In an android's neck, one piece tilts on a universal joint and carries the servo that turns the head. Two push rods move it. Origin: the joint's centre; x sideways, y backward, z up.

- Joint: yoke of 16 mm diameter, ending at z = 20, with a 3 mm cross hole along y at z = 15.5. A 3 × 24 spring pin fixes it.
- Servo: its underside lies at z = 25. Its 20 mm idler, on the z axis, hangs 2.5 mm lower and turns. Four M2 threads, 5 deep, sit at x = ±7.5, y = 12.5 and 21. Peak torque is 1.5 N m.
- Push rods: ball centres at x = ±22, y = −20, z = 18. Each ball stud is 12 mm long along x, held by an M3 × 18 screw, and brings up to 270 N.
- Tilt: ±25 degrees fore and aft, ±15 sideways.
- 40 a year, indoors.

The yoke's bore, the pin hole and the push rods' threads lie at right angles, and the yoke wants a close fit. At 40 a year that means milling from a sawn 6061-T6 block, with the cross holes drilled in a jig.

The body is 14 mm thick, from z = 11 to 25. That gives the yoke 8.5 mm of engagement in a 16.03 mm bore, past its lead-in, with 3 mm of metal under the pin hole. The push rods load the pin most: 2 × 270 = 540 N along the axis, or 270 N on each side. The servo's peak torque puts only 1.5 / 0.016 = 94 N there.

On top, a recess 22 mm wide and 3 mm deep clears the turning idler. The servo screws come from below with their heads sunk 8 mm, so M2 × 10 screws clamp 6 mm and enter the servo by 4.

In front the body is 32 mm wide, which puts its sides exactly against the ball studs. The M3 threads there are 8 mm deep. Toward the back it narrows to 24 mm, still wide enough for the servo screws.

CAD program (build123d, mm):

```python
"""Neck rocker."""

import math
from dataclasses import dataclass
from build123d import *

PITCH = {2: 0.4, 2.5: 0.45, 3: 0.5, 4: 0.7, 5: 0.8, 6: 1, 8: 1.25}
CLEAR = {2: 2.4, 2.5: 2.9, 3: 3.4, 4: 4.5, 5: 5.5, 6: 6.6, 8: 9}
HEAD_D = {2: 3.8, 2.5: 4.5, 3: 5.5, 4: 7, 5: 8.5, 6: 10, 8: 13}
CROSS_PIN = 3
X, Y, Z = Vector(1, 0, 0), Vector(0, 1, 0), Vector(0, 0, 1)
ADD = Mode.ADD
CUT = Mode.SUBTRACT
BOTH = (1, -1)


def grid(us, vs):
    return [(u, v) for u in us for v in vs]


def both(v):
    return -v, v


def symmetric(half):
    """The whole outline from its half on the +u side."""
    return [*half, *((-p[0], *p[1:]) for p in reversed(half) if p[0])]


def outline(corners, r=0):
    """A face through corners (u, v) or (u, v, radius)."""
    at, ends, edges = [Vector(c[0], c[1]) for c in corners], [], []
    for k, p in enumerate(at):
        radius = corners[k][2] if len(corners[k]) > 2 else r
        a, b = (at[k - 1] - p).normalized(), (at[(k + 1) % len(at)] - p).normalized()
        half = math.radians(a.get_angle(b)) / 2
        back = radius / math.tan(half)
        ends.append((p + a * back, p + (a + b).normalized() * (radius / math.sin(half) - radius) if back > 1e-6 else None, p + b * back))
    for (start, middle, end), following in zip(ends, ends[1:] + ends[:1]):
        if middle is not None:
            edges.append(Edge.make_three_point_arc(start, middle, end))
        if (following[0] - end).length > 1e-6:
            edges.append(Edge.make_line(end, following[0]))
    return Face(Wire(edges))


def prism(face, axis, span):
    """A sketch drawn out along an axis. Its (u, v) are (y, z) along X, (x, z) along Y and (x, y) along Z."""
    plane = Plane.YZ if axis == X else Plane.XZ if axis == Y else Plane.XY
    return Solid.extrude((plane * face).moved(Location(axis * min(span))), axis * (max(span) - min(span)))


def rod(at, way, d, length):
    return Solid.make_cylinder(d / 2, length, Plane(Vector(at), z_dir=way))


def pad(face, axis, span, mode=ADD):
    """Extrudes a sketch in the piece at hand."""
    add(prism(face, axis, span), mode=mode)


def spots(points, axis, level):
    """Points (u, v) of a sketch on a face across that axis."""
    return [Vector((level, u, v) if axis == X else (u, level, v) if axis == Y else (u, v, level)) for u, v in points]


def bosses(points, way, d, length, mode=ADD):
    add([rod(p, way, d, length) for p in points], mode=mode)


def holes(points, way, d, depth):
    bosses(points, way, d, depth, CUT)


def tapped(points, way, m, depth):
    """Blind threads, with the tap drill running four pitches deeper."""
    holes(points, way, m, depth)
    holes(points, way, m - PITCH[m], depth + 4 * PITCH[m])


def counterbored(points, way, m, sink, depth):
    holes(points, way, CLEAR[m], depth)
    holes(points, way, math.ceil(2 * HEAD_D[m] + 1) / 2, sink)


@dataclass(frozen=True)
class Servo:
    name: str
    wide: float
    near: float
    far: float
    thick: float
    proud: float  # horn and idler, above the case
    m: float
    face_holes: tuple
    side_holes: tuple

    @property
    def horn(self):
        return self.thick / 2 + self.proud

    @property
    def threads(self):
        faces = [(spots(self.face_holes, Z, s * self.thick / 2), -s * Z, self.m, 5) for s in BOTH]
        return faces + [(spots(self.side_holes, X, s * self.wide / 2), -s * X, self.m, 4.5) for s in BOTH]


HORN_ROOM = 22
COMPACT = Servo("Compact servo", 20, 10, 24, 23, 2.5, 2, tuple(grid(both(7.5), (12.5, 21))), tuple(grid((14.5, 20.5), both(4.5))))


def bore_with_lead_in(at, way, d, depth, lead=0.5):
    """A fitted bore in the piece at hand."""
    add(Solid.make_cone(d / 2 + lead, d / 2, lead, Plane(Vector(at), z_dir=way)), mode=CUT)
    holes([at], way, d, depth)


CARDAN_D = 16
CARDAN_PIN_Z = 15.5
ROCKER_Z, ROCKER_X, ROCKER_Y, ROCKER_SINK = (11, 25), 16, (-26, 26), 8  # about the joint's centre
BALL_L = 12
UPPER_BALL = (ROCKER_X + BALL_L / 2, -20, 18)

low, top = ROCKER_Z
with BuildPart() as rocker:
    pad(outline(symmetric([(ROCKER_X, ROCKER_Y[0], 3), (ROCKER_X, 6, 6), (12, 12, 6), (12, ROCKER_Y[1], 5)])), Z, ROCKER_Z)
    bore_with_lead_in((0, 0, low), Z, CARDAN_D + 0.03, top - low)
    holes([Vector(0, 0, top)], -Z, HORN_ROOM, 3)
    counterbored(spots(COMPACT.face_holes, Z, low), Z, 2, ROCKER_SINK, top - low)
    holes([Vector(0, ROCKER_Y[0], CARDAN_PIN_Z)], Y, CROSS_PIN, ROCKER_Y[1] - ROCKER_Y[0])
    for s in BOTH:
        tapped([Vector(s * ROCKER_X, *UPPER_BALL[1:])], -s * X, 3, 8)

result = rocker.part
```
